Fingers and carpet fibres must be kept off the spinning sensor magnet at the rear of a small gearmotor. The cover for it fits round the motor's end bell, 24.4 mm in diameter and 3.5 mm deep, whose rear face is the datum. A circuit board lies from 1.0 to 2.6 mm behind that face. Four ears on it, 1.4 mm wide, reach a radius of 12.6 mm in two opposite pairs, 5.6 mm apart within a pair.

On the board the magnet, 11 mm across, reaches 8.1 mm behind the datum. A socket 15.9 mm wide and 3.5 mm high, with a latch hood 5.2 mm wide and 6.3 mm high, looks out sideways, 65 degrees round from the line of the ears, and must stay open to its plug. A key needs the space beyond 13 mm. The cover must come off for repair. Yearly need: 4,000.

The board's ears can hold the cover, so it needs no screws. It is a cup moulded in black ABS, 26.6 mm across and 13.2 mm long, with 1 mm walls that flex over the ears.

Its mouth overlaps the end bell by 2 mm, and 1.1 mm of that has under 0.1 mm of clearance all round to centre it. Behind that, four square windows of 2 mm snap over the ears, which catch by about 0.35 mm. A ramp 0.9 mm high inside the mouth spreads the wall as the cap goes on.

A stepped slot, open at the mouth, follows socket and hood with 0.3 mm of play, so the cap slides on after the socket is soldered. The roof ends 11.2 mm behind the bell and clears the magnet by 2.1 mm. The walls have 1 degree of draft for the pull. The windows lie across it, and one slide forms each pair.

The model, in build123d:

```python
"""Encoder cap. The mouth stands on z = 0. It ramps over the board's ears and centres on the 24.4 mm end bell of the 370 motor."""

import math
from build123d import *

BELL_BOSS_H = 1
CAP_D, CAP_L, CAP_WALL, CAP_DRAFT, CAP_ROUND = 26.6, 13.2, 1, 1, 1.5
CAP_GRIP, CAP_SLOT_PLAY, CAP_SLOT_CORNER, CAP_RAMP = 2, 0.3, 0.6, 0.9
CAP_WINDOW = 2
EARS_APART = 5.6
EAR_TURN = -25
BOARD_T = 1.6
SOCKET_W = 15.9
SOCKET_H = 3.5
LATCH_W, LATCH_H = 5.2, 6.3  # the hood that the plug latches in
WINDOW_Z = CAP_GRIP + BELL_BOSS_H + CAP_WINDOW / 2
SOCKET_Z = CAP_GRIP + BELL_BOSS_H + BOARD_T  # from the cap's mouth

slope = math.tan(math.radians(CAP_DRAFT))
outer, inner = CAP_D / 2, CAP_D / 2 - CAP_WALL
with BuildPart() as cap:
    with BuildSketch(Plane.XZ) as section:
        Polygon((inner + CAP_RAMP / 2, 0), (outer, 0), (outer - CAP_L * slope, CAP_L), (0, CAP_L), (0, CAP_L - CAP_WALL),
                (inner - (CAP_L - CAP_WALL) * slope, CAP_L - CAP_WALL), (inner - CAP_RAMP * slope, CAP_RAMP), align=None)
        roof = section.vertices().filter_by(lambda v: v.X > 1 and v.Y > CAP_GRIP + 1).sort_by(Axis.Y)
        fillet(roof[-1], CAP_ROUND)
        fillet(section.vertices().sort_by_distance(roof[0])[0], CAP_ROUND - CAP_WALL)
    revolve(axis=Axis.Z)
    with BuildSketch(Plane.XZ.rotated((0, 0, -EAR_TURN))) as slot:  # for the socket and its hood
        for width, height in ((SOCKET_W, SOCKET_H), (LATCH_W, LATCH_H)):
            length = SOCKET_Z + height + CAP_SLOT_PLAY
            Trapezoid(width + 2 * (CAP_SLOT_PLAY + length * slope), length, 90 - CAP_DRAFT, align=(Align.CENTER, Align.MIN))
        fillet(slot.vertices().filter_by(lambda v: v.Y > CAP_GRIP), CAP_SLOT_CORNER)
    extrude(amount=CAP_D, mode=Mode.SUBTRACT)
    with BuildSketch(Plane.YZ):  # windows for the ears
        with Locations((0, WINDOW_Z)):
            with GridLocations(EARS_APART, 0, 2, 1):
                Rectangle(CAP_WINDOW, CAP_WINDOW)
    extrude(amount=CAP_D, both=True, mode=Mode.SUBTRACT)

result = cap.part
```
